At the end of each drone arm a two-part fairing covers the motor's mounting and its electronics. This is the upper part; it carries no thrust.

Datum: where arm and rotor axes cross; x outward along the arm, z up, mm.

- The arm tube, 60 in diameter, comes in from -x and ends at x 37. The fairing is glued to it between x -135 and about -77.
- The lower part meets it at z 0, with an outside radius of 73. Its lip rises 1.9, between radius 71 and 71.95, on the round portion where x is above -44.9.
- A flat lid, 137.5 across and 1.5 thick, closes the top flush at z 40 over a 4 wide, 0.7 thick gasket, with one M4 screw in the middle.
- With the lid off, a key must reach four screws at (±23, ±37).
- Rain, spray and sun. 300 a year.

300 a year of a curved, thin-walled piece is enough for a simple mould, so I shape it to open along z with no slides. The material is glass-filled nylon, PA6-GF30, with 2 mm walls that thin to about 1.5 over the tube, then painted.

The round part draws in from radius 73 at the seam to 70.5 at the top, so it releases. It runs into a neck that lies on the tube, with a 60.3 bore and about 58 mm of glued length along the top of the tube. The bond narrows toward the round part, whose hollow ends it at about x -77. The seam has a rebate, 2.1 high, over the lower part's lip, which leaves 0.1 for glue beside it.

At the top a recess takes the lid with 0.3 of play round it, on a ledge for the gasket. Inside the ledge the opening is 129.5 across, so all four screws, 43.6 from the middle, are in plain reach. Only a 3 mm bar crosses it, along y between the screws. Its boss holds a melted-in M4 insert and stops the lid with the gasket at 0.7.

The part in CadQuery (millimetres):

```python
"""Pod top."""

import math
import cadquery as cq

GLUE = 0.1  # bond line
TUBE_D = 60
FOAM_T = 0.7
POD_R, POD_TOP = 73, 40
POD = [(POD_R, 0), (72.1, 22), (70.5, POD_TOP), (68, 60)]  # radius and height above the seam
NECK = [(-136, 31.6), (-112, 32.2), (-90, 33.5), (-70, 37), (-45, 43)]  # x, half width
NECK_H, NECK_BLEND, NECK_MOUTH = 31.6, 10, -135
POD_WALL = 2
POD_PLAY = 0.6
DRAFT = 1
SEAT_END = -60
POD_BORE = TUBE_D + 3 * GLUE
LIP_H = 2
LIP_FROM = -45
CAP_D, CAP_T = 137.5, 1.5
CAP_LAND = 4
CAP_GASKET_T = FOAM_T


def tan(degrees):
    return math.tan(math.radians(degrees))


CAP_SEAT = POD_TOP - CAP_T
CAP_LEDGE = CAP_SEAT - CAP_GASKET_T


def cylinder(radius, z, height):
    return cq.Workplane("XY", origin=(0, 0, z)).circle(radius).extrude(height)


def pod_form(end, wall=0.0):
    """Barrel and neck from the seam up to a height, or the room a wall inside them."""
    barrel = (
        cq.Workplane("XZ")
        .spline([(r - wall, z) for r, z in POD])
        .lineTo(0, POD[-1][1])
        .lineTo(0, 0)
        .close()
        .revolve(360, (0, 0, 0), (0, 1, 0))
    )
    arches = [
        cq.Workplane("YZ", origin=(x, 0, 0))
        .moveTo(half_width - wall, 0)
        .ellipseArc(half_width - wall, NECK_H - wall, 0, 180)
        .close()
        .val()
        for x, half_width in NECK
    ]
    neck = cq.Workplane(obj=cq.Solid.makeLoft(arches))
    above = cq.Workplane("XY", origin=(0, 0, end)).box(400, 400, 100, centered=(True, True, False))
    return (
        barrel.union(neck)
        .edges(cq.selectors.BoxSelector((-85, -50, 1), (-46, 50, 50)))  # where the neck meets the barrel
        .fillet(NECK_BLEND + wall)
        .cut(above)
    )


def tube_seat():
    return cq.Workplane("YZ", origin=(SEAT_END, 0, 0)).circle(POD_BORE / 2).extrude(NECK_MOUTH)


def pod_half(end, thickness):
    """A half of the fairing; the halves are bonded to the tube and to each other, and carry no thrust."""
    mouth = cq.Plane(origin=(NECK_MOUTH, 0, 0), normal=(1, 0, -tan(DRAFT)))
    return (
        pod_form(end)
        .cut(pod_form(end - thickness, POD_WALL))
        .cut(tube_seat())
        .cut(cq.Workplane(mouth).rect(200, 200).extrude(-20))
    )


def seam_lap(play):
    """Reaches half way into the barrel's wall: the top's rebate."""
    return cylinder(POD_R - (POD_WALL - play) / 2, 0, LIP_H + play).intersect(
        cq.Workplane("XY", origin=(LIP_FROM - play, 0, 0)).box(
            2 * POD_R, 2 * POD_R, 2 * LIP_H, centered=(False, True, False)
        )
    )


top = (
    pod_half(POD_TOP, POD_TOP - CAP_LEDGE + POD_WALL)
    .cut(seam_lap(GLUE))
    .cut(cylinder((CAP_D + POD_PLAY) / 2, CAP_LEDGE, POD_TOP - CAP_LEDGE))
    .cut(cylinder(CAP_D / 2 - CAP_LAND, CAP_LEDGE, -2 * POD_WALL))
)

# the bar that takes the cap's screw
ledge = cq.Workplane("XY", origin=(0, 0, CAP_LEDGE))
bar = (
    ledge.rect(1.5 * POD_WALL, CAP_D + 3)
    .extrude(-7, taper=DRAFT)
    .union(cq.Workplane("XY", origin=(0, 0, CAP_LEDGE)).circle(5).extrude(-7, taper=DRAFT))
)

top = (
    top.union(bar)
    .union(cylinder(4.5, CAP_LEDGE, CAP_GASKET_T))
    .cut(cylinder(2.5, 0, POD_TOP))  # M4 heat-set insert
)

result = top
```
